The front edge of a purge station's deck and the back edge of its console need a common support, which also carries the front ends of two flat bars under the carrier stage. Forward of the station's centre, the console sheet ends at 193 mm and the deck at 192.5 mm, both resting at a height of 877.7 mm; the console bends downward at 214 mm, and nuts under the stage reach forward to 182 mm and down to 874 mm, so the rail must lie between them. It joins side rails with inner faces 310.7 mm left and right of centre, takes 41 N from each bar at ±110 mm, flush on top, and receives the console's M4 screws at ±158 mm, 202.5 mm forward, in a quantity of 30 a year.

Only 32 mm is free between the console's bend and the nuts under the stage, so a 38.1 mm tube does not fit. The rail is 25.4 mm square with a 2 mm wall, and its top still reaches under both sheet edges.

The smaller section is stiff enough. Each bar presses with 41 N, 201 mm from the rail's end: 41 x 201 = 8,200 N mm, over a modulus of 1,270 mm³, is 6.5 MPa. The rail sags by about 0.1 mm.

It is sawn from S235 tube, cut square to 621.4 mm and welded to the side rails; the bars are welded to its rear face. Welding closes both ends, so a 3 mm hole in the underside vents it. Two 6 mm holes on top, for M4 rivet nuts, are drilled after welding to match the console. They are chamfered to sink the nuts' heads, since a proud head would lift the sheet.

The part in FreeCAD (millimetres):

```python
"""Console rail."""

import FreeCAD as App
import Part
from FreeCAD import Vector

X, Y, Z = Vector(1, 0, 0), Vector(0, 1, 0), Vector(0, 0, 1)

SHEET = 1.21
TUBE, SMALL_TUBE, TUBE_WALL, TUBE_R = 38.1, 25.4, 2, 3
WIDTH = 700
SIDE_X = WIDTH / 2
FRAME_X = SIDE_X - SHEET
INNER_X = FRAME_X - TUBE
CONSOLE_RAIL_Y, VENT_X = -200.3, -180
CONSOLE_SCREWS = [(x, -202.5) for x in (-158, 158)]
SCREW_D = 4
VENT_D = 3
RIVET_NUT_WALL = 1
RIVET_NUT_HEAD = 1.3


def bar(size, r, length):
    """Square bar along z with rounded corners."""
    box = Part.makeBox(size, size, length, Vector(-size / 2, -size / 2, 0))
    return box.makeFillet(r, [e for e in box.Edges if abs(e.Length - length) < 1e-6])


def tube(length, size=TUBE):
    """Square tube along z."""
    return bar(size, TUBE_R, length).cut(bar(size - 2 * TUBE_WALL, TUBE_R - TUBE_WALL, length))


# The rail runs along z, with its top towards +y
top = SMALL_TUBE / 2
d = SCREW_D + 2 * RIVET_NUT_WALL
holes = []

# Chamfered holes for the console's rivet nuts
for x, y in CONSOLE_SCREWS:
    across, along = y - CONSOLE_RAIL_Y, x + INNER_X
    holes.append(Part.makeCylinder(d / 2, top, Vector(across, 0, along), Y))
    holes.append(Part.makeCone(d / 2, d / 2 + RIVET_NUT_HEAD, RIVET_NUT_HEAD,
                               Vector(across, top - RIVET_NUT_HEAD, along), Y))

# Weld vent in the underside
holes.append(Part.makeCylinder(VENT_D / 2, top, Vector(0, 0, VENT_X + INNER_X), -Y))

result = tube(2 * INNER_X, SMALL_TUBE)
for hole in holes:
    result = result.cut(hole)
result = result.removeSplitter()

Part.show(result)
```
